Along each flank of a driverless truck runs a rubber pressure edge that stops the truck when it touches someone. It is self-adhesive, 26 mm high and 543 mm long, and needs a flat, stiff carrier that can be unscrewed when the rubber is worn. That carrier is your part.

From the middle of the edge's length:
- the flank has M5 threads at -200, 0 and +200 mm, all on one line at the middle of the edge's height;
- the edge's lead enters the flank through a 7 mm hole on the same line, 250 mm from the middle toward the truck's rear, on both flanks.

The rubber passes on a push of a few hundred newtons. Nothing may stand proud under the adhesive. 120 a year.

The rubber needs backing over its whole face, so the carrier has the same outline: a flat bar 543 × 26 mm, laser-cut from 5 mm S235 and powder-coated. It lies on the flank along its full length, so a push goes straight through it.

The adhesive covers the screws, which must therefore sit flush. Countersunk M5 heads need a cone about 2.9 mm deep. In 5 mm of steel that leaves 2.1 mm of straight hole under the head; a 3 mm bar would leave almost none.

The lead goes through a 7 mm hole. On the left flank the truck's rear lies at one end of the bar, on the right flank at the other. A bar with one hole would fit either side too, if turned end for end. I put a hole at both ends, ±250 mm, so that it fits whichever end points to the rear. The unused hole is hidden by the rubber.

The model, in CadQuery:

```python
"""Edge rail."""

import cadquery as cq

CLEAR = {3: 3.4, 4: 4.5, 5: 5.5, 6: 6.6, 8: 9, 10: 11, 12: 13.5, 16: 17.5}  # ISO 273 clearance holes


def grid(xs, ys):
    return [(x, y) for x in xs for y in ys]


def both(v):
    return -v, v


EDGE_Y = (165, 708)
EDGE_H = 26
EDGE_RAIL_T = 5
EDGE_L = EDGE_Y[1] - EDGE_Y[0]
EDGE_FIXING = (-200, 0, 200)
EDGE_LEAD = -250


def sink(body, points, z, d):
    """Countersunk holes for ISO 10642 screws, from the face at z."""
    return (
        body.copyWorkplane(cq.Workplane("XY", origin=(0, 0, z)))
        .pushPoints(points)
        .cskHole(CLEAR[d], 2 * 1.12 * d, 90)
    )


def make_edge_rail():
    rail = (
        cq.Workplane("XY")
        .rect(EDGE_L, EDGE_H)
        .pushPoints(grid(both(EDGE_LEAD), [0]))
        .circle(7 / 2)
        .extrude(EDGE_RAIL_T)
    )
    return sink(rail, grid(EDGE_FIXING, [0]), EDGE_RAIL_T, 5)


result = make_edge_rail()
```
